A wooden cleat grips the 20 kV leads behind the upper end of a transformer's core. Two of these parts hold it away from the earthed steel frame.

- Distance from the frame's face to the cleat's back: 100.65 mm.
- An M10 bolt runs through frame, part and cleat on one axis, and pulls with about 5 kN.
- Cleat and leads weigh under 10 kg, shared by two.
- Two steel plates stand 26.8 mm to either side of the axis, and a rod's end comes to 36 mm below it.
- Surroundings: transformer oil at up to 100 °C, near high-voltage leads, so no needless metal.
- 600 a year; no special tooling.

This is a spacer in compression, in oil, close to high voltage. Densified wood is strong along its grain, takes up oil and adds no metal. It comes as round rod, so the post is a sawn length with a hole.

The length is the gap itself, 100.65 mm. A diameter of 30 mm leaves nearly 12 mm to the steel plates at each side and 21 mm to the rod's end below. The bore is 11 mm for the M10 bolt. It is drilled from both ends, because a drill that wanders over 100 mm would come out off centre.

The ring between bore and outside has 612 mm², so 5 kN presses it with 8 MPa. The broad ends also steady the cleat, whose weight hangs more than 100 mm out from the frame.

The part in OpenSCAD (millimetres):

```openscad
// Cleat post.

$fn = 96;

CORE_Y = 210 / 2;  // half the stack depth
BOARD = 3;  // pressboard between core and frame, and between the phases
CLAMP_T = 6.35;
CLAMP_Y = CORE_Y + BOARD;
CLEAT_T = 28;
CLEAT_Y = 243;
CLEAT_POST_D = 30;
CLEAT_POST_L = CLEAT_Y - CLEAT_T - CLAMP_Y - CLAMP_T;
outside = CLEAT_POST_D;
bore = 11;  // M10 clearance, ISO 273, medium
height = CLEAT_POST_L;

linear_extrude(height = height)
    difference() {
        circle(d = outside);
        circle(d = bore);
    }
```
